The front of our liquid handler's cabinet holds the syringe pump and the keypad. Dimensions are in mm: x forward from the front edge of the cabinet's panels, y from its middle, z up from the deck.

- Panels: 2 thick, 142 wide outside, top at 389, where both side edges are bent to an outside radius of 4. The cover continues their outline and must close the joint.
- Deck: M4 threads at x 25, y ±54.
- Inner cabinet wall, the one at +y: a hole for a 3.5 screw at x -8, z 13.
- Pump, about 2 kg: goes in from behind. Its flange faces forward at x 87, with 3.5 screws 70 apart across and 284 apart in height, centred at z 164. Its middle, 94 wide from z 31 to 297, stands 8 further forward. The user needs the syringe and valve on it from the front.
- Keypad: 88 x 60 x 1.5, to lie flush where a standing user can read and press it. The display behind it is 46 x 15 and 6 deep, its middle 9 toward +y and 17 up the slope from the keypad's. The tails of the two keys pass back through the wall, one 26 toward -y and 17 up the slope from the keypad's middle, the other 9 straight down the slope from it.
- Power lamp: a 3 mm LED in the front wall, at y -29, z 314.

It is wiped with 70% ethanol. We need 300 a year, and the shape may change.

This shape has a sloping face, a window, bosses and a lip, which would take many pieces in sheet metal. At 300 a year a steel injection tool is hard to justify, so I cast it in polyurethane and paint it. The back is open, so the core draws out that way.

The front wall is 4 mm. The sides and top are 6 mm, because a lip has to continue from their inner face and pass under the 2 mm panels. The lip is 3.7 mm thick at the sides and reaches 15 mm into the cabinet, which closes the joint while the outside stays flush. The two top edges are rounded 4 mm, as the panels are; at 2.5 mm the cover would stand 0.6 mm proud there.

The pump's flange sits on four bosses, 12 mm across and 8 mm high, so its raised middle just meets the back of the front wall. The window is 88 x 261 mm, smaller than that middle, so no gap shows. A 10 mm floor takes the two deck screws.

The keypad face leans back about 43 degrees. Its pocket is 1.5 mm deep, with openings for the display and the key tails.

CAD program (CadQuery, mm):

```python
"""Front cover. Here x counts from the cabinet's back, 430 mm behind the front edge of its panels; y and z are as in the brief."""

import cadquery as cq

CLEAR = {3: 3.4, 3.5: 3.9, 4: 4.5, 5: 5.5, 6: 6.6}
SHEET = 2
COAT_GAP = 0.3
CAB_L, CAB_W, CAB_H = 430, 142, 389
SIDE, INSIDE = CAB_W / 2, CAB_W / 2 - SHEET
NOSE, NOSE_SIDE, NOSE_HALF, BROW, BROW_BACK, COVER_T, COVER_FLOOR = 529, 522, 48, 337, 49, 4, 10
KEYPAD = (88, 60, 1.5)
DISPLAY = (42, 11)
START_AT = (-26, 17)
STOP_AT = (0, -9)
DISPLAY_AT = (9, 17)
PLATE_BACK = -15
PLATE_W = 94
PLATE_Z = (-240, 60)
PUMP_X, PUMP_Z = NOSE - COVER_T + 1, 254


def span(size):
    return size if isinstance(size, tuple) else (-size / 2, size / 2)


def block(x, y, z):
    """Each size is (from, to), or a length about the origin."""
    spans = [span(s) for s in (x, y, z)]
    middle = tuple(sum(s) / 2 for s in spans)
    return cq.Workplane(origin=middle).box(*[b - a for a, b in spans])


def mirrored(half):
    """An outline from its half above the first axis."""
    return half + [(u, -v) for u, v in reversed(half)]


def nose(inset, side, bottom):
    """The front cover's body, its front moved in by inset, its sides and top by side."""
    plan = mirrored([(NOSE - inset, NOSE_HALF), (NOSE - 2 - inset, NOSE_HALF + 1), (NOSE_SIDE - inset, SIDE - side), (CAB_L, SIDE - side)])
    brow, top = BROW - 0.4 * inset, CAB_H - side
    slope = cq.Vector(-BROW_BACK, 0, CAB_H - BROW) * ((top - brow) / (CAB_H - BROW))
    outline = cq.Wire.makePolygon([cq.Vector(x, y, brow) for x, y in plan], close=True)
    upper = cq.Solid.extrudeLinear(outline, [], slope)
    return (
        cq.Workplane(origin=(0, 0, brow))
        .polyline(plan)
        .close()
        .extrude(bottom - brow)
        .union(cq.Workplane(obj=upper))
        .intersect(block((CAB_L + 1, NOSE + 10), CAB_W + 20, (-10, CAB_H + 10)))
    )


part = (
    nose(0, 0, 8)
    .edges()
    .filter(lambda e: abs(e.Center().y) > SIDE - 0.1 and e.Center().x > CAB_L + 2 and e.Center().z > COVER_FLOOR)
    .fillet(2 * SHEET)  # as round as the panels' bends
)
part = part.union(nose(2, 2, 0))  # plinth
part = part.union(block((CAB_L + 1, CAB_L + 12), CAB_W, (0, 8)))
part = part.cut(nose(COVER_T, COVER_T + SHEET, COVER_FLOOR))

# lip under the panels
lip = (
    block((CAB_L - 15, CAB_L + 1), 2 * (INSIDE - COAT_GAP), (4.6, CAB_H - 2.6))
    .edges("|X")
    .fillet(3)
    .cut(block((CAB_L - 20, CAB_L + 5), 2 * (INSIDE - COVER_T), (COVER_FLOOR, CAB_H - SHEET - COVER_T)))
)
part = part.union(lip)
part = part.union(block((CAB_L - 15, NOSE_SIDE - 3), (INSIDE - 8, INSIDE - 1), (COVER_FLOOR - 1, 17)))  # rib and pad for the lip screw
part = part.union(block((CAB_L - 15, CAB_L + 1), (INSIDE - 1, INSIDE), (COVER_FLOOR - 1, 17)))

part = part.cut(block((NOSE - COVER_T, NOSE), PLATE_W - 6, (33, 294)))  # pump window
front = cq.Workplane("YZ", origin=(NOSE, 0, 0))
part = part.cut(
    front.pushPoints([(0, 297 + 3 * k) for k in range(8)] + [(0, BROW - 3)])
    .rect(PLATE_W - 6, 1.2)
    .extrude(0.8, both=True)
)  # ribbed band and label field
part = part.cut(front.pushPoints([(y, 20.5) for y in (-43.5, 0, 43.5)]).rect(1, 25).extrude(0.5, both=True))

# pump screws
pump_screws = cq.Workplane("YZ", origin=(PUMP_X + PLATE_BACK + 6, 0, PUMP_Z + sum(PLATE_Z) / 2)).rarray(70, 284, 2, 2)
part = part.union(pump_screws.circle(12 / 2).extrude(8))
part = part.cut(pump_screws.circle(2.8 / 2).extrude(9))

# lip screw, front cover screws and lamp
part = part.cut(cq.Workplane("XZ", origin=(422, INSIDE, 13)).circle(2.8 / 2).extrude(9))
part = part.cut(cq.Workplane().pushPoints([(455, -54), (455, 54)]).circle(CLEAR[4] / 2).extrude(COVER_FLOOR))
part = part.cut(cq.Workplane("YZ", origin=(NOSE - COVER_T, -29, 314)).circle(3.1 / 2).extrude(COVER_T))

# keypad on the sloping brow
brow_face = cq.Plane(
    origin=(NOSE - BROW_BACK / 2, 0, (BROW + CAB_H) / 2),
    xDir=(0, 1, 0),
    normal=(CAB_H - BROW, 0, BROW_BACK),
)
keys = cq.Workplane(brow_face).workplane(offset=-KEYPAD[2])
part = part.cut(keys.rect(KEYPAD[0] + 1.5, KEYPAD[1] + 1.5).extrude(2))
part = part.cut(keys.pushPoints([DISPLAY_AT]).rect(DISPLAY[0] + 5, DISPLAY[1] + 5).extrude(4, both=True))
part = part.cut(keys.pushPoints([START_AT, STOP_AT]).rect(8, 5).extrude(4, both=True))  # key tails

result = part
```
